Background: the clamp frame of a climbing robot is held in two slotted bars by a single rod, which is also what the user grips.

Requirements, in mm from the rod's middle, alike on both sides:
- Bosses with 6 mm bores hold it from 36 to 55, each with a set screw.
- The slotted bar, with 6.3 mm slots, lies from 63 to 68. Clamping pulls each bar with 200 N across the rod.
- Outside the bar sits a flanged sleeve of 5.1 mm bore, ending at 97. It must be held firmly, yet leave the bar 0.2 play.
- A knob with an M5 thread starts at 97 and is 10 long. A hand may lean on its middle with 200 N.
- The rod is slid in from one side. Dusty surroundings; 12 a year.

The hand on the knob decides everything here. The rod has to step down to 5 mm for the sleeve, and that step, at 68.2 mm, is the weak section: 200 N × 33.8 mm / 12.3 mm³ = 550 MPa. Ordinary 304 would stay bent. I use 420 stainless, hardened and tempered to 48 HRC, which also resists wear from the slots.

The step's inner corner has a radius of 0.2 mm, because steel this hard can crack at a sharp one in the quench. Even with a radius of 0.05 mm the notch raises the 550 MPa about 2.6 times, to some 1450 MPa, past the yield of about 1300 MPa. The 0.2 mm keeps the peak to some 1080 MPa. A square-edged sleeve would ride on this radius, 0.07 mm off the step, so I ask the sleeve's designer for a 0.2 mm bevel at the flange end of its bore. The sleeve then bears on a ring of the step 0.24 mm wide.

The main diameter is ground to 5.98 mm, so it slides through both bosses with little play. The step does a second job: the knob draws the sleeve against it, so tightening the knob never squeezes the bar, and the 0.2 mm of play stays.

The rod is 204 mm long, with 5 mm of M5 thread standing into each knob. Threads and steps are turned before hardening, and the bearing diameter is ground after it. Grinding trues only the 136.4 mm between the steps, and a rod this thin bends in the quench, so it is straightened, ends included, before it is ground.

The model, in OpenSCAD:

```openscad
// Cross rod. Hardened and ground: a hand's 200 N on a knob bends it with 550 MPa. Each knob draws a sleeve against its step.

$fn = 96;

END_FLOAT = 0.2;
PLATE_T = 5;
INSIDE = 39;
OUTSIDE = INSIDE + PLATE_T;
PAD_T = 8;
BAR_T = 5;
CRANK = 16;
BAR_Y = OUTSIDE + PAD_T - BAR_T;
ROD_D = 6;
ROD_PLAY = 0.02;
ROD_END = 97;
ROD_THREAD = 5;
THREAD_R = 2.5;
TIP_CHAMFER = 0.5;
SLEEVE_AT = BAR_Y + CRANK + BAR_T + END_FLOAT;
STEP_R = 0.2;  // the sleeve's bore needs a 0.2 bevel to clear it

tip = ROD_END + ROD_THREAD;

// The (r, z) section of the upper end, from the step to the tip
end = [
    [(ROD_D - ROD_PLAY) / 2, SLEEVE_AT],
    // the step's rounded inner corner
    for (a = [270 : -7.5 : 180])
        [THREAD_R + STEP_R + STEP_R * cos(a), SLEEVE_AT + STEP_R + STEP_R * sin(a)],
    [THREAD_R, tip - TIP_CHAMFER],
    [THREAD_R - TIP_CHAMFER, tip],
    [0, tip]
];

module rod() {
    rotate_extrude()
        polygon(concat(
            end,
            [for (i = [len(end) - 1 : -1 : 0]) [end[i][0], -end[i][1]]]
        ));
}

rod();
```
